- Job: metal shell of a screened RJ45 jack. It takes the plug, carries the other pieces and earths them to the panel. 500,000 a year.
- Datum: middle of the front face; y toward the cable, z up, mm.
- Panel: 14.5 x 16 nose; 1.5 sheet with its front at y 8.9 and lower edge at z -8. The jack rocks in by 15°. Another piece's latch, 9.8 wide, runs over the top.
- Plug: up to 11.79 x 6.6, centred at z -0.8, latch down. Latch shoulders 5.89 behind its front; a nose 6.1 wide stands 2.34 ahead. Push 30 N.
- Side springs: 2.9 wide, centred at z -0.8, needing 0.35 beside the widest plug at y 4.
- Insert from behind: 11.1 x 14.3; its canopy, 9.8 wide, reaches y 1.8. Its rear plate, 12.6 x 16.2, starts at y 16.35. Side barbs, 4.4 high, end at y 13.85, x ±6.76.
- Two wings: 1.6 pins at y 14.3, z ±7.05, tips at x ±5.75; up to 65 N rearward on each pin; ear radius 2.15.

The shell must conduct, hold a plug's catch and stay thin beside the port, so it is die-cast zinc, nickel plated. At this volume a die with four slides pays for itself.

The catch lies 1.85 behind the face. Two blocks stop the plug at 7.9, leaving 7.9 - 1.85 - 5.89 = 0.16 of play, and the nose passes through a 6.5 gap between them. Catch and stop are in one casting, so no joint adds to that play. Beside the springs, their grooves leave at least 0.8 of outer wall.

Below, a ledge and a back stop leave 1.6 for the sheet. The stop slopes by 15° so that the tilted sheet seats.

The pin holes are 1.74 and sit slightly forward, so the pins bear on their backs. Grooves 0.3 deep lead the pins in and halve the bearing depth on each hole's outer half, so bearing is about 65 / (0.8 x 0.6 + 0.8 x 0.3) = 90 MPa. Side windows take the insert's barbs, and a chamfer at the rear leads the insert in.

The part in FreeCAD (millimetres):

```python
"""Body."""

import FreeCAD as App
import Part
from FreeCAD import Vector
from math import copysign, cos, degrees, radians, tan

DRAFT, CORE_DRAFT, PLAY, CORNER_R = 0.6, 1, 0.1, 0.3
HALF_W, HALF_H, EDGE_R = 7.25, 8, 0.5  # keystone face
PANEL_FRONT = 8.9
PANEL_BACK = 10.5
ROCK = 15
PORT_X, PORT_TOP, PORT_FLOOR, PORT_END = 6, 2.7, -4.3, 7.9  # RJ45, IEC 60603-7
NOTCH, SHOULDER = [(3.15, -6), (2.05, -7.15)], 1.85  # RJ45 latch notch: half width and floor of each step
NOSE_END = SHOULDER + 8.4
SHELF, GROOVE_Y, LEAD_IN = 0.7, 1, 0.12
FIELDS, FIELD_DEPTH = [(-6.6, 6.6, 3.5, 7.4), (3.7, 6.6, -7.4, -4.9)], 0.08
NECK_X, NECK_END, SEAM_Y = 6.35, 16.3, 15.6
CHEEK_X, CHEEK_Y, CHEEK_END, TOP, HEEL = 5, 13.6, 17.9, 9.2, 9
LEDGE_X, LEDGE_Y, LEDGE_RAMP = 4.5, 6.7, 1.1
WINDOW_Y, WINDOW_END, WINDOW_Z = 12.4, 13.9, 2.3
ROOM_X, ROOM_Z, ROOM_MOUTH, GROOVE_X, FACE_WALL = 5.6, 7.2, 0.4, 6.5, 1.6
PIVOT_Y = 14.3
PIVOT_Z = 7.05
EAR_ANGLE = 41
PIN_D = 1.6
PIN_PLAY = 0.14
PIN_GROOVE = 0.3  # leads each pin to its hole, so that the plated ears need little bending
EAR_R = TOP - PIVOT_Z
CANOPY_X = 4.9
STRIP_W = 2.9
STRIP_Z = -0.8
FLOOR_Z = 8.1


def across(y):
    """The plane at y, with x and z as its axes; it looks toward the front."""
    return App.Placement(Vector(0, y, 0), App.Rotation(Vector(1, 0, 0), 90))


def side(x):
    """The plane at x, with y and z as its axes; it looks to the right."""
    return App.Placement(Vector(x, 0, 0), App.Rotation(Vector(1, 1, 1), 120))


def rect(u0, u1, v0, v1):
    return [(u0, v0), (u1, v0), (u1, v1), (u0, v1)]


def both_sides(half):
    """The points of a symmetric outline, from those of its right half."""
    return half + [(-p[0], *p[1:]) for p in reversed(half)]


def outline(points, height=0):
    """The edges of a polygon; a third number rounds that corner."""
    corners = [Vector(p[0], p[1], height) for p in points]
    bends = []
    for i, corner in enumerate(corners):
        if len(points[i]) == 2:
            bends.append((corner, None, corner))
            continue
        radius = points[i][2]
        way_in = (corner - corners[i - 1]).normalize()
        way_out = (corners[(i + 1) % len(corners)] - corner).normalize()
        turn = way_in.getAngle(way_out)
        reach = radius * tan(turn / 2)
        start, end = corner - way_in * reach, corner + way_out * reach
        middle = corner + (way_out - way_in).normalize() * (radius / cos(turn / 2) - radius)
        bends.append((start, Part.Arc(start, middle, end).toShape(), end))
    edges = []
    for i, (start, arc, end) in enumerate(bends):
        edges.append(Part.makeLine(bends[i - 1][2], start))
        if arc:
            edges.append(arc)
    return edges


def prism(plane, points, depth):
    """An outline extruded from a plane."""
    solid = Part.Face(Part.Wire(outline(points))).extrude(Vector(0, 0, depth))
    solid.Placement = plane
    return solid


def drafted(plane, points, depth, angle):
    """A rectangular outline extruded from a plane, narrowing by a draft angle."""
    inset = abs(depth) * tan(radians(angle))
    mid_u = sum(p[0] for p in points) / 4
    mid_v = sum(p[1] for p in points) / 4
    narrowed = [
        (u - copysign(inset, u - mid_u), v - copysign(inset, v - mid_v), *[r - inset for r in radius])
        for u, v, *radius in points
    ]
    near, far = outline(points), outline(narrowed, depth)
    faces = [Part.Face(Part.Wire(near)), Part.Face(Part.Wire(far))]
    for a, b in zip(near, far):
        a0, a1 = [v.Point for v in a.Vertexes]
        b0, b1 = [v.Point for v in b.Vertexes]
        if isinstance(a.Curve, Part.Circle):
            sweep = degrees(a.LastParameter - a.FirstParameter)
            faces.append(Part.makeLine(a0, b0).revolve(a.Curve.Center, a.Curve.Axis, sweep))
        else:
            faces.append(Part.Face(Part.makePolygon([a0, a1, b1, b0, a0])))
    solid = Part.Solid(Part.Shell(faces))
    solid.Placement = plane
    return solid


def pair(x, points, depth):
    """An outline extruded from the plane at x, and the same on the left."""
    return prism(side(x), points, depth).fuse(prism(side(-x), points, -depth))


def ear_slant(y, radius):
    """The point at y on the slanted edge that touches a circle about the pivot."""
    return y, PIVOT_Z - radius / cos(radians(EAR_ANGLE)) - (y - PIVOT_Y) * tan(radians(EAR_ANGLE))


def port_room():
    """The room of the plug and the two steps of its latch notch, each with a lead-in."""
    steps = []
    for x, floor, depth in (PORT_X, PORT_FLOOR, PORT_END), (*NOTCH[0], SHOULDER), (*NOTCH[1], SHOULDER):
        steps.append(drafted(across(0), rect(-x, x, floor, PORT_TOP), -depth, DRAFT))
        lead_in = rect(-x - LEAD_IN, x + LEAD_IN, floor - LEAD_IN, PORT_TOP + LEAD_IN)
        steps.append(drafted(across(0), lead_in, -2 * LEAD_IN, 45))
    return steps[0].multiFuse(steps[1:])


def insert_room():
    """What is cored from behind: rooms for the insert, the contacts and the plug's tab, grooves for barbs and springs."""
    rail_x, shelf_z, canopy_x, groove_z = NOTCH[0][0] + 2.5 * PLAY, PORT_FLOOR - SHELF + 2 * PLAY, CANOPY_X + 3 * PLAY, STRIP_W / 2 + 3 * PLAY
    rooms = [
        (rect(-ROOM_X, ROOM_X, shelf_z - 1, 0), NOSE_END),
        # Below this room a block stays on each shelf: the two stop the plug's front and seat the insert, and the nose passes between them
        (both_sides([(ROOM_X, STRIP_Z - groove_z), (ROOM_X, ROOM_Z, CORNER_R)]), PORT_END),
        (both_sides([(canopy_x, 0), (canopy_x, ROOM_Z)]), FACE_WALL),
        # Room under the shelves, and the passage between them
        (both_sides([(ROOM_X, -ROOM_Z, CORNER_R), (ROOM_X, shelf_z)]), SHOULDER),
        (rect(-rail_x, rail_x, shelf_z - 1, 0), SHOULDER),
        (rect(-GROOVE_X, GROOVE_X, -WINDOW_Z - 3 * PLAY, WINDOW_Z + 3 * PLAY), WINDOW_Y),
        (rect(-GROOVE_X, GROOVE_X, STRIP_Z - groove_z, STRIP_Z + groove_z), GROOVE_Y),
    ]
    # Chamfer that leads the insert in and keeps the metal away from its outer wire contacts
    mouth = rect(-ROOM_X - ROOM_MOUTH, ROOM_X + ROOM_MOUTH, CORNER_R - ROOM_Z, ROOM_Z - CORNER_R)
    room = drafted(across(NECK_END), mouth, 2 * ROOM_MOUTH, 45)
    for points, end in rooms:
        room = room.fuse(drafted(across(NECK_END), points, NECK_END - end, CORE_DRAFT))
    return room


radius = EAR_R + PLAY
nose, cheek_under = PIVOT_Y - radius, FLOOR_Z + PLAY
body = Part.makeBox(2 * HALF_W, SEAM_Y, 2 * HALF_H, Vector(-HALF_W, 0, -HALF_H))
body = body.makeFillet(EDGE_R, [e for e in body.Edges if e.BoundBox.YLength > SEAM_Y - 0.01])
body = body.makeFillet(CORNER_R, [e for e in body.Edges if e.BoundBox.YMax < 0.01])
# Neck, with a pocket for each ear, a cheek beside the latch and a heel below
body = body.fuse(prism(across(SEAM_Y), rect(-NECK_X, NECK_X, -HALF_H, HALF_H), SEAM_Y - NECK_END))
ear = [(nose, TOP), (*ear_slant(nose, radius), radius), ear_slant(SEAM_Y, radius), (SEAM_Y, TOP)]
lower_ear = [(y, -z, *r) for y, z, *r in ear]
body = body.cut(pair(NECK_X, ear, 1)).cut(pair(NECK_X, lower_ear, 1))
cheek = [(WINDOW_Y, HALF_H), (CHEEK_Y, TOP, 0.5), (CHEEK_END, TOP, 0.4), (CHEEK_END, cheek_under), (NECK_END, cheek_under), (NECK_END, HALF_H)]
body = body.fuse(pair(CHEEK_X, cheek, NECK_X - CHEEK_X))
body = body.fuse(prism(side(-NECK_X), [(WINDOW_Y, -HALF_H), (CHEEK_Y, -HEEL), (NECK_END, -HEEL, 0.95), (NECK_END, -HALF_H)], 2 * NECK_X))
body = body.cut(pair(HALF_W, rect(WINDOW_Y, WINDOW_END, -WINDOW_Z, WINDOW_Z), -1))
# Pivot holes, set forward so that the pins bear on their backs
hole_y, hole_r = PIVOT_Y - PIN_PLAY / 2, (PIN_D + PIN_PLAY) / 2
for way in 1, -1:
    for x in NECK_X - 1, -NECK_X:
        body = body.cut(Part.makeCylinder(hole_r, 1, Vector(x, hole_y, way * PIVOT_Z), Vector(1, 0, 0)))
    body = body.cut(pair(NECK_X, rect(hole_y - hole_r, hole_y + hole_r, way * PIVOT_Z, way * TOP), -PIN_GROOVE))
# Fixed ledge and back stop for the panel's lower edge; the stop is sloped, so that the jack can rock in
body = body.fuse(prism(side(-LEDGE_X), [(LEDGE_Y, -HALF_H), (LEDGE_Y + LEDGE_RAMP, -TOP, 0.8), (PANEL_FRONT, -TOP), (PANEL_FRONT, -HALF_H)], 2 * LEDGE_X))
flare = (TOP - HALF_H) * tan(radians(ROCK))
body = body.fuse(prism(side(-LEDGE_X), [(PANEL_BACK, -HALF_H), (PANEL_BACK + flare, -TOP), (CHEEK_Y, -TOP), (CHEEK_Y, -HALF_H)], 2 * LEDGE_X))
body = body.cut(insert_room()).cut(port_room())
for field in FIELDS:
    body = body.cut(prism(across(0), rect(*field), -FIELD_DEPTH))

result = body.removeSplitter()
Part.show(result)
```
